- A glowing ring on the joint caps of a robot figure; four per machine, 1,600 a year.
- Seat: a flat on the cap, between radii of 40 and 54 mm. Datum: this flat, on the cap's axis.
- In the middle of the seat is a well, 74.4 mm across and 22 deep, with its mouth rounded to 3 mm. The cap's fixing screw, under an 18 mm washer, lies at the bottom and must stay reachable.
- Lamps: a flat LED ring on the seat, 78 to 96 mm across and 2 mm high, 2 W. It should show as an even band, not as dots.
- The seat is 343 mm from the machine's centreline, and the machine must pass an 800 mm doorway.
- Indoors, within children's reach.

To blur the dots, the ring has to be diffusing and stand off from the LEDs. It is an upturned channel of opal acrylic, 104 mm across and 14 mm proud, with its roof 9.8 mm above the lamps. At 357 mm from the centreline it stays well inside the doorway.

The inner wall runs 6 mm below the seat and enters the well with about 0.2 mm of play. That lip centres the ring while its adhesive sets, so no jig or screws are needed. The outer wall stops on the flat.

The bore is 70 mm, so a key still reaches the cap's screw after bonding.

Injection moulding fits 1,600 a year. Walls are an even 2.2 mm so that the glow is even too, with 1° of draft and 4 mm radii on the outer rims where hands touch.

The part in CadQuery (millimetres):

```python
"""Halo. An opal channel over a ring of lamps; its inner lip centres it in the cap's well."""

import math
import cadquery as cq

DRUM_WELL_R = 37.2
DRAFT = 1
HALO_R, HALO_BORE_R, HALO_PROUD, HALO_DEPTH, HALO_WALL = 52, 35, 14, 20, 2.2


def tan(a):
    return math.tan(math.radians(a))


def halo_body(inset=0):
    top, low, lean = HALO_PROUD - inset, HALO_PROUD - HALO_DEPTH, HALO_DEPTH * tan(DRAFT)
    inner, outer = HALO_BORE_R + inset, HALO_R - inset
    points = [(inner - lean, low), (outer, low), (outer - lean, top), (inner, top), (inner - lean, low)]
    section = cq.Sketch().polygon(points).vertices(">Y").fillet(4 - inset).reset()
    return cq.Workplane("XZ").placeSketch(section).revolve(360, (0, 0, 0), (0, 1, 0))


halo = halo_body().cut(halo_body(HALO_WALL))
halo = halo.cut(
    cq.Workplane("XY")
    .circle(HALO_R + 1)
    .circle(DRUM_WELL_R + HALO_WALL)
    .extrude(-HALO_DEPTH)
)

result = halo
```
